A loose bundle feeds a glue head on a moving robot arm: a 6 mm glue hose, a 4 mm air hose and two leads of 5 and 4 mm. Together they measure about 12.5 mm across. One guide rides on the arm's elbow and an identical one hangs from the ceiling.

What it must do:

- let the bundle slide and swing freely without chafing;
- stay closed, so that the bundle can't jump out;
- fit both places: a flat pad 18 x 46 mm with two M3 threads, and a 1.5 mm sheet with pilot holes for 2.9 mm tapping screws, both pairs 32 mm apart, across the bundle's run;
- take a snag of 20 N;
- be fitted with straight tools from the bundle's side.

Quantity: 240 a year.

Chafing is the real enemy, so the guide is a smooth eye with round mouths. The eye is 16 mm wide, 3.5 mm more than the bundle. Both edges carry a 3.5 mm radius, and the 12 mm length leaves 5 mm of straight bore between them.

Smooth PA12 slides well on hose jackets. At 240 a year, printing from powder needs no mould, and it forms the radii in the same run. But the raw print is grainy and would rub the jackets like fine sandpaper, so each guide must be vapour-smoothed, eye and mouths included, before it is fitted.

A 26 mm block surrounds the eye with 5 mm of material at the sides and top. It stands on a foot of 40 x 12 x 4 mm, which fits the elbow's pad. Two 3.4 mm holes, 32 mm apart, pass either screw. They lie just outside the block, so a key or screwdriver goes straight down beside it. A snag of 20 N along the bundle, 13 mm up, tips the foot over its edge and puts 20 x 13 / 6 = 43 N on the two screws, or 22 N on each.

CAD program (OpenSCAD, mm):

```openscad
// Hose guide. The loom slides in it, so both mouths are round.

$fn = 96;

GUIDE_SCREWS = [[0, -16], [0, 16]];
GUIDE_EYE = 16;
GUIDE_EYE_Z = 13;
CLEARANCE = 3.4; // M3
GUIDE_WIDTH = 12;
FOOT = [40, 4];
BODY = [26, 2 * GUIDE_EYE_Z];
CORNER_R = 8;
MOUTH_R = 3.5;
eps = 0.01;

module guide_profile() {
    translate([-FOOT[0] / 2, 0])
        square(FOOT);
    translate([0, GUIDE_EYE_Z])
        offset(r = CORNER_R)
            square([BODY[0] - 2 * CORNER_R, BODY[1] - 2 * CORNER_R], center = true);
}

// Bore along z, flaring out to a round mouth at each end
module eye() {
    r = GUIDE_EYE / 2 + MOUTH_R;
    h = GUIDE_WIDTH / 2;
    rotate_extrude()
        polygon(concat(
            [[0, -h - eps], [r, -h - eps]],
            [for (i = [0:24]) let (a = 270 - i * 90 / 24)
                [r + MOUTH_R * cos(a), -h + MOUTH_R + MOUTH_R * sin(a)]],
            [for (i = [0:24]) let (a = 180 - i * 90 / 24)
                [r + MOUTH_R * cos(a), h - MOUTH_R + MOUTH_R * sin(a)]],
            [[r, h + eps], [0, h + eps]]
        ));
}

difference() {
    rotate([90, 0, 90])
        linear_extrude(height = GUIDE_WIDTH, center = true)
            guide_profile();

    translate([0, 0, GUIDE_EYE_Z])
        rotate([90, 0, 90])
            eye();

    for (p = GUIDE_SCREWS)
        translate([p[0], p[1], -eps])
            cylinder(d = CLEARANCE, h = FOOT[1] + 2 * eps);
}
```
